- Drives a 120-tooth wheel of module 1.5, 20° pressure angle, at 105 mm centres and a ratio of 6.
- Heights are from the plate below it. The wheel's teeth run from 33 to 49.
- Motor shaft: 12 mm, coming down from above, its end at 34. It has a 4 × 4 × 20 key from 39 to 59. The motor's boss ends at 62.
- A ball bearing in the plate steadies the lower end: bore 20, width 7, from −7 to 0. The pinion must slide out of it when the motor is lifted.
- Above height 57 its upper end stands in a 32 mm hole in the motor's mount. The pinion goes onto the shaft from below, and mount, motor and pinion lift off as one, so the teeth never pass this hole.
- Torque: 22.5 N m, which is 1,500 N at the teeth, in both directions.
- Greased, −23 to 60 °C. 200 a year.

A ratio of 6 on 120 teeth gives 20 teeth, 33 mm across the tips. At 1,500 N on a 16 mm face the root stress is about 195 MPa, so I choose 42CrMo4. It is turned, reamed, broached, then hobbed on its bore.

- The teeth run from 32 to 50, 1 mm past the wheel at each end, so small errors in height cost no contact.
- The body carries on down to a 20 mm journal. Held at both ends, the pinion doesn't hang on the motor shaft alone. The journal is a slip fit, so it leaves the bearing with the motor.
- Only the upper 30 mm of the bore fits the shaft. Below that it opens to 16.5 mm, which lets the keyway broach run through.
- A radial hole at height 54 takes a set screw that bears on the key and keeps the pinion from sliding.

CAD program (build123d, mm):

```python
"""Pinion."""

import math
from collections import namedtuple
from build123d import *

LEAD = 0.5  # lead-in on spigots, bores and shaft ends
FIT = 0.02  # interference of a press fit, and play of a slip fit
MODULE = 1.5
PRESSURE_ANGLE = 20
BACKLASH = 0.05
PINION_TEETH = 20
WHEEL_Z = 31
TEETH_Z = 33
TEETH_TOP = 49
Key = namedtuple("Key", "w h l shaft hub")  # DIN 6885: width, height, length, depth in the shaft and in the hub
MOTOR_KEY = Key(4, 4, 20, 2.5, 1.8)
MOTOR_SHAFT = 12
STEADY_BORE = 20
STEADY_W = 7
PINION_D, PINION_TOP, PINION_SET_Z = MODULE * (PINION_TEETH + 2), 61, 54
PINION_OUT = [(STEADY_BORE - FIT / 2, -STEADY_W, 0), (23.5, 0, TEETH_Z - 1), (PINION_D, TEETH_Z - 1, TEETH_TOP + 1), (24, TEETH_TOP + 1, PINION_TOP)]
PINION_IN = [(16.5, -STEADY_W, WHEEL_Z), (MOTOR_SHAFT + FIT, WHEEL_Z, PINION_TOP)]


def polar(radius, angle):
    return radius * math.cos(math.radians(angle)), radius * math.sin(math.radians(angle))


def facing(point, normal):
    return Location(Plane(origin=point, z_dir=normal))


class SteppedHole(BasePartObject):
    """A hole from its (diameter, depth) corners, sunk into the face at each place."""

    def __init__(self, *corners):
        points = [(0, 0, 0), *[(d / 2, 0, -depth) for d, depth in corners]] + [(0, 0, -corners[-1][1])] * (corners[-1][0] > 0)
        super().__init__(Solid.revolve(Face(Wire.make_polygon(points)), 360, Axis.Z), mode=Mode.SUBTRACT)


def through_hole(d, depth):
    SteppedHole((d, 0), (d, depth))


def contour(steps, inside=False):
    """(radius, z) corners along the steps (diameter, from, to, chamfer) of a turned face; every outer corner has its lead-in."""
    way, points = (-1 if inside else 1), []
    for k, (d, start, end, *own) in enumerate(steps):
        for z, other, into in ((start, k - 1, 1), (end, k + 1, -1)):
            rise = way * (d - steps[other][0]) / 2 if 0 <= other < len(steps) else math.inf
            lead = min(own[0] if own else LEAD, rise)
            points += [(d / 2 - way * lead, z), (d / 2, z + into * lead)][::into] if rise > 0 else [(d / 2, z)]
    return [p for k, p in enumerate(points) if k == 0 or math.dist(p, points[k - 1]) > 1e-6]


def half_section(outside, inside=None):
    core = contour(inside, True) if inside else [(0, outside[0][1]), (0, outside[-1][2])]
    with BuildSketch(Plane.XZ) as section:
        Polygon(*contour(outside), *core[::-1], align=None)
    return section.sketch


def tooth_gaps(teeth, z):
    """The gaps of an involute gear that has a tooth on +X."""
    pitch, angle = MODULE * teeth / 2, math.radians(PRESSURE_ANGLE)
    base, root, tip = pitch * math.cos(angle), pitch - 1.25 * MODULE, pitch + 1.1 * MODULE
    involute = lambda a: math.tan(a) - a
    half = lambda r: math.degrees((math.pi * MODULE / 2 + BACKLASH) / (2 * pitch) - involute(angle) + involute(math.acos(min(base / r, 1))))
    start = max(base, root + 0.3 * MODULE)
    floor = half(start) - math.degrees(0.2 * MODULE / root)
    with BuildSketch() as gap:
        with BuildLine():
            for s in (1, -1):
                ThreePointArc(*[polar(r, s * half(r)) for r in (start, pitch, tip)])
                ThreePointArc(polar(root, s * floor), polar(root + 0.15 * MODULE, s * (half(start) - 0.2 * (half(start) - floor))), polar(start, s * half(start)))
            Line(polar(tip, half(tip)), polar(tip, -half(tip)))
            Line(polar(root, floor), polar(root, -floor))
        make_face()
    return [Pos(0, 0, z) * Rot(0, 0, 360 * (k + 0.5) / teeth) * gap.face() for k in range(teeth)]


def keyway(key, d, z):
    """The section of a hub's keyway, on +X."""
    with BuildSketch(Plane.XY.offset(z)) as way:
        Rectangle(d / 2 + key.hub, key.w, align=(Align.MIN, Align.CENTER))
    return way.sketch


_, start, end = PINION_OUT[2]
with BuildPart() as pinion:
    revolve(half_section(PINION_OUT, PINION_IN))
    extrude(keyway(MOTOR_KEY, MOTOR_SHAFT, WHEEL_Z), amount=PINION_TOP - WHEEL_Z, mode=Mode.SUBTRACT)
    with Locations(facing((PINION_D / 2, 0, PINION_SET_Z), (1, 0, 0))):
        through_hole(4, PINION_D / 2)
    extrude(tooth_gaps(PINION_TEETH, start), amount=end - start, dir=(0, 0, 1), mode=Mode.SUBTRACT)

result = pinion.part
```
